Two of these join the bought drive axle of a small indoor cart to its frame, one on each side, so 600 are needed a year. Above each is the closed underside of a steel box beam, 50 mm wide, with its outer corners rounded by 6 mm; 12 mm below that lies the top of the axle's foot, 96 mm long along the beam, 40 mm wide and 10 mm thick, with two 11 mm holes 70 mm apart for M10 x 20 screws that can only be put in from below. Each side carries up to 2.5 kN downward, and braking twists the axle with 68 N m per side about its own axis, which lies across the beam.

The screws come from below and the beam above is closed, so no nut can be reached. The threads must be in the pad itself. It is laser-cut from 12 mm S235 plate, which fills the gap, and has two M10 threads 70 mm apart. A 20 mm screw passes the 10 mm foot and holds in 10 mm of thread, one diameter.

Braking loads one screw of the pair with 68 N m / 0.07 m, about 970 N, which is little for an M10.

The pad is 120 mm long, so it reaches 12 mm past the foot at each end and 25 mm past each hole. It is 44 mm wide under a 50 mm beam. The 3 mm step on each side leaves room for a weld along the edge. The beam's underside is flat over only 38 mm, and its rounded corner stands 0.8 mm clear of the pad at that edge, so the weld must fill this gap too. The pad's own corners are rounded by 3 mm.

The part in build123d (millimetres):

```python
"""Axle pad."""

from functools import cache
from build123d import *

SIDES = (-1, 1)
BEAM = (50, 100, 3)
PAD_T = 12
PAD_HOLES = 70


def pierce(points, d):
    """Round holes in the sketch that is being drawn."""
    with Locations(*points):
        Circle(d / 2, mode=Mode.SUBTRACT)


@cache
def make_axle_pad():
    with BuildPart() as pad:
        with BuildSketch():
            RectangleRounded(PAD_HOLES + 50, BEAM[0] - 6, 3)
            pierce([(s * PAD_HOLES / 2, 0) for s in SIDES], 10)
        extrude(amount=PAD_T)
    return pad.part


result = make_axle_pad()
```
